Tyre for a classroom robot, for tables and smooth floors. The robot reckons distance from its wheels, so the tyre must measure 108 across when fitted and must never creep on the rim.

The rim is hard plastic. Its channel has a floor of radius 47 and is 24.6 wide there, opening to 25.2. A flange of radius 48.5 stands on each side, 28 over both. Two keys, opposite each other, cross the channel; they are 4 wide and stand 1.3 above its floor.

Normal load is about 4 N a wheel, but a leaning child brings 55 N. Drive torque peaks at 0.15 N m in either direction. The tyre is fitted by hand, without glue, and children will pick at its edges. Quantity: 12,000 a year.

Grip on smooth tables and a stretch fit both point to natural rubber, pressed in a mould that parts at the crown.

The tyre is moulded 0.5 smaller than the rim in radius, 107 across, and grows to 108 in place. That stretch is 0.5 / 46.5, about 1%, and holds it down all round. Getting it over the flange takes 48.5 / 46.5, about 4%, which hands can do. Its edges rest on the flanges and fill them almost to the full width, so there is little to pick at.

Friction alone could creep, so two notches take the rim's keys. Each passes only about 1.6 N at peak torque.

From channel to crown is 6.8 of rubber. Solid, that would be heavy and slow to cure. Three grooves inside leave a tread 2.2 thick on four ribs, which give a little and spread the contact.

The crown falls to radius 51.6 at the shoulders, so the robot rolls on a narrow, definite line. The tread has 24 pockets a side, 1 deep, with 0.45 sipes between, shallow enough to strip from the mould.

The model, in CadQuery:

```python
"""Tyre."""

import cadquery as cq

WHEEL_R = 53.5
WHEEL_W = 28
RIM_R, CHANNEL_R, FLANGE_T = 48.5, 47, 1.4
SHOULDER_R = 51.6
TYRE_STRETCH, TYRE_KEY_W = 0.5, 4  # the tyre is moulded under its rim's size, and two keys in the channel drive it
TREAD_T, TYRE_GROOVES = 2.2, [(-10.4, -4.8), (-3.2, 3.2), (4.8, 10.4)]  # the tread stands on four ribs
SEAM_W, SEAM_H = 0.8, 0.2  # the mould's line round the crown
TREADS, TREAD_START, POCKET_W, POCKET_FROM, POCKET_DEPTH = 24, 8.75, 5, 5, 1
SIPE_W, SIPE_FROM, SIPE_TO, SIPE_DEPTH = 0.8, 2.3, 11.7, 0.45


def crown(z, depth=0):
    top = WHEEL_R - SEAM_H
    return top - (top - SHOULDER_R) * (2 * z / WHEEL_W) ** 2 - depth


def tread_cut(start, end, depth, width):
    """A pocket or sipe on each side of the crown."""
    middle = (start + end) / 2
    return (
        cq.Workplane("XZ")
        .moveTo(crown(start, depth), start)
        .threePointArc((crown(middle, depth), middle), (crown(end, depth), end))
        .lineTo(WHEEL_R + 1, end + 0.4)
        .lineTo(WHEEL_R + 1, start - 0.4)
        .close()
        .extrude(width / 2, both=True)
        .mirror("XY", union=True)
    )


def around(cut, start_angle):
    shape = cut.val()
    return (
        cq.Workplane("XY")
        .polarArray(0, start_angle, 360, TREADS)
        .eachpoint(lambda loc: shape.moved(loc))
    )


def make_tyre():
    """As moulded. Stretched on, it lies on the rim with all four ribs and both lips, and measures 108 across, which the controller counts with."""
    half, foot = WHEEL_W / 2 - 0.2, WHEEL_W / 2 - FLANGE_T
    seat, lip = CHANNEL_R - TYRE_STRETCH, RIM_R - TYRE_STRETCH
    inside = [(lip, half), (lip, foot), (seat, foot - 0.3)]

    section = cq.Sketch().arc((crown(half), -half), (crown(0), 0.0), (crown(half), half))
    for point in inside + [(r, -z) for r, z in inside[::-1]]:
        section = section.segment(point)
    section = (
        section.close()
        .assemble()
        .vertices(">X")
        .fillet(0.6)
        .reset()
        .push([(WHEEL_R - 0.5, 0)])
        .rect(1, SEAM_W)
        .reset()
        .clean()
    )
    for start, end in TYRE_GROOVES:
        section = section.polygon(
            [
                (seat, start),
                (crown(start, TREAD_T), start + 0.2),
                (crown(end, TREAD_T), end - 0.2),
                (seat, end),
                (seat, start),
            ],
            mode="s",
        )

    return (
        cq.Workplane("XZ")
        .placeSketch(section)
        .revolve(360, (0, 0, 0), (0, 1, 0))
        .cut(around(tread_cut(POCKET_FROM, WHEEL_W / 2 + 1, POCKET_DEPTH, POCKET_W), TREAD_START))
        .cut(around(tread_cut(SIPE_FROM, SIPE_TO, SIPE_DEPTH, SIPE_W), TREAD_START - 180 / TREADS))
        .cut(cq.Workplane("XY").box(2 * lip - 0.2, TYRE_KEY_W, 2 * foot))
    )


result = make_tyre()
```
